- Top crossbar of the upright frame by which a vacuum sheet lifter hangs from a crane. The frame is also the vacuum vessel, down to -90 kPa, so air must pass through the bar from leg to leg.
- Datum: the middle of the bar's top face.
- Legs: two upright steel tubes, 70 mm along the bar and 90 mm across it, with outer faces 267 mm either side of the datum. Their tops can be cut to suit. Joints are welded airtight.
- A lifting lug's foot, 270 × 50 mm, is welded along the middle of the top face and pulls up with 9 kN.
- A carrying handle below reaches to 114 mm under the top face; leave it at least 10 mm.
- Indoor use, painted after welding. 300 a year.

The bar has to be a beam and an air duct at once, so I use closed tube: S355, 90 mm square with a 4 mm wall, sawn to length. It matches the legs' 90 mm width and leaves 24 mm over the handle.

Both ends are mitred so the open tubes meet and air turns the corner. The leg is 70 mm and the bar 90 mm, so a 45° cut wouldn't match. The cut leans 38° from square, which makes the bar 534 mm long on top and 394 mm below.

As a beam it is lightly loaded: 9 kN × 464 / 4 is 1.04 kN m, about 28 MPa. The top wall decides the thickness. Each edge of the foot pulls 4.5 kN at 16 mm from the side wall. Over 270 mm of 4 mm wall that is about 100 MPa, well inside S355.

The model, in CadQuery:

```python
"""Portal bar, along x. The origin is the tube's centre, 45 mm below the datum on its top face."""

import cadquery as cq

BEAM = 90
BEAM_WALL, TUBE_R = 4, 6
PORTAL_W = 534
LEG_W = 70
LEG_X = (PORTAL_W - LEG_W) / 2


def rounded_bar(length, w, h, r):
    return cq.Workplane("XY").box(length, w, h).edges("|X").fillet(r)


def tube(length, w, h, wall, r):
    bore = rounded_bar(length, w - 2 * wall, h - 2 * wall, r - wall)
    return rounded_bar(length, w, h, r).cut(bore)


# side view of the mitred bar, drawn past the tube's top and bottom
mitres = (
    cq.Workplane("XZ")
    .polyline([
        (-LEG_X + LEG_W, -BEAM),
        (LEG_X - LEG_W, -BEAM),
        (LEG_X + LEG_W, BEAM),
        (-LEG_X - LEG_W, BEAM),
    ])
    .close()
    .extrude(BEAM, both=True)
)

# the tube starts overlong and the mitres trim it to PORTAL_W
bar = tube(PORTAL_W + 2 * LEG_W, BEAM, BEAM, BEAM_WALL, TUBE_R).intersect(mitres)

result = bar
```
